A cabinet door on a mobile robot has to stop at 90° instead of swinging into its surroundings. The link that stops it runs level between two upright pins, 8 mm across, with 4 mm of height for it on each. Seen from above and measured from the hinge axis with the door shut, the door's pin is 130 mm to the right and 12 mm inward, and the cabinet's pin 203 mm to the right and 41 mm inward. Somebody may pull the open door with 100 N at its latch, 332 mm from the hinge. It gets damp, hands touch it, and 60 are made a year.

Shut, the pins are 78.5 mm apart. At 90° the door's pin has moved to 12 mm right and 130 mm outward, and the distance is 256.4 mm. A flat bar with a round hole for the door's pin and a slot for the other covers both. The slot starts 5 mm before the shut position, so it never holds the door off its seal, and its far end is the stop.

At full opening the bar pulls 105 mm from the hinge axis, so 100 N at the latch becomes 100 × 332 / 105 = 316 N. The bar is 18 mm wide and 3 mm thick, with 4.8 mm on each side of an 8.4 mm slot. That gives 11 MPa.

It is laser cut from S235 with no bend. At 274 mm overall it still fits the tumbler, which rounds the edges before zinc plating. Being 3 mm thick, it turns freely under the pins' heads.

CAD program (build123d, mm):

```python
"""Door stay. The end of its slot stops the door.

The origin is in the middle of the round hole, on the underside, and x runs along the slot.
The pivot and the pins below are placed from the middle of the cabinet's lower front edge, not from the hinge axis.
"""

from build123d import *

THICK = 3
PIVOT_X = -193
PIVOT_Y = 9
DOOR_SWING = 90
STAY_Z = 72
STAY_W = 18
STAY_PIN = (8, 4)
STAY_PLAY = 0.4
STAY_LUG, STAY_POST = Vector(-63, 21, STAY_Z), Vector(10, 50, STAY_Z)  # the stay's pins on the door and in the cabinet
STAY_REACH = ((STAY_LUG - (PIVOT_X, PIVOT_Y)).rotate(Axis.Z, -DOOR_SWING) + (PIVOT_X, PIVOT_Y) - STAY_POST).length

bore, start, end = STAY_PIN[0] + STAY_PLAY, (STAY_POST - STAY_LUG).length - 5, STAY_REACH - STAY_PLAY / 2
with BuildPart() as stay:
    with BuildSketch():
        with Locations((end / 2, 0)):
            SlotCenterToCenter(end, STAY_W)
        with Locations(((start + end) / 2, 0)):
            SlotCenterToCenter(end - start, bore, mode=Mode.SUBTRACT)
        Circle(bore / 2, mode=Mode.SUBTRACT)
    extrude(amount=THICK)

result = stay.part
```
